- Couples a servo-driven sector to a gripper finger on the same axis. It stays rigid in normal use and gives way in either direction when a child forces the finger.
- Must hold 0.05 N m before yielding, and pass no more than about 0.075 N m at 45°.
- Fits round a sleeve that widens from 9.2 to 9.45 mm.
- Height available: 9.45 mm, between finger and sector.
- Each of the two has a wedge-shaped lug, 28° between its flanks, whose lines meet 4.75 mm behind the axis. The lugs stand side by side at the same angle. One spans radius 6.7 to 8.0 mm, the other 8.3 to 9.6 mm, and both stand along nearly the full height.
- Only what acts on the lugs may reach beyond radius 6.7 mm.
- 20,000 a year, fitted by hand.

One torsion spring can yield both ways if its two legs pinch both lugs. Whichever lug moves, it pushes one leg away from the other and winds the coil up.

The coil is 0.9 mm spring steel wire, 10.9 mm in mean diameter, with six turns and 28° once fitted. Its rate is 206,000 × 0.9⁴ / (64 × 10.9 × 6.08) = 32 N mm per radian. Wound up 90° when the legs are crossed over the lugs, it holds 50 N mm; a further 45° brings 75. The bending stress is then 32 × 75 / (π × 0.9³) = 1,050 MPa, which hard-drawn spring wire bears.

The fitted coil is 10 mm inside, so it clears the sleeve as it tightens. A pitch of 1.3 mm keeps the turns from rubbing, and the coil stands 8.8 mm high. Each leg bends outward and runs straight for 3 mm, across both lugs. A wire bender forms it in one piece, to the free shape drawn below. A spring wound to the fitted shape would sit on the lugs with almost no preload, and miss the 50 N mm. So the free shape is 90° slacker, with five turns and 298° and a mean diameter of 10.9 × 2188 / 2098 = 11.4 mm. Its pitch is 1.36 mm, which closes to 1.3 as the coil is wound up at the same height.

The part in build123d (millimetres):

```python
"""Saver spring, drawn in its free shape: 90 degrees slacker than fitted. The coil's sizes below are the fitted ones."""

import functools
from build123d import *

SAVER_WIRE = 0.9
SAVER_R = 5.45
SAVER_TURNS = 6
SAVER_PITCH = 1.3
SAVER_BEND = 1.4
SAVER_LEG = 3
SAVER_SPREAD = 14
SAVER_PRELOAD = 90
SAVER_WIND = 360 * SAVER_TURNS + 2 * SAVER_SPREAD
SAVER_SLACK = SAVER_WIND / (SAVER_WIND - SAVER_PRELOAD)  # by which the free coil is wider, and its pitch longer


def saver_path():
    """Leg, bend, coil, bend and leg. The coil starts on +x at z = 0."""
    coil = Edge.make_helix(SAVER_PITCH * SAVER_SLACK, SAVER_PITCH * SAVER_WIND / 360, SAVER_R * SAVER_SLACK)
    ends = []
    for at, way in ((coil @ 0, -(coil % 0)), (coil @ 1, coil % 1)):
        out = Vector(at.X, at.Y).normalized()
        knee = at + (way + out) * SAVER_BEND
        ends.append([Edge.make_tangent_arc(at, way, knee), Edge.make_line(knee, knee + out * SAVER_LEG)])
    return Wire([*ends[0], coil, *ends[1]])


@functools.cache
def make_saver_spring():
    path = saver_path()
    with BuildPart() as spring:
        with BuildSketch(Plane(path @ 0, z_dir=path % 0)):
            Circle(SAVER_WIRE / 2)
        sweep(path=path)
    return spring.part


result = make_saver_spring()
```
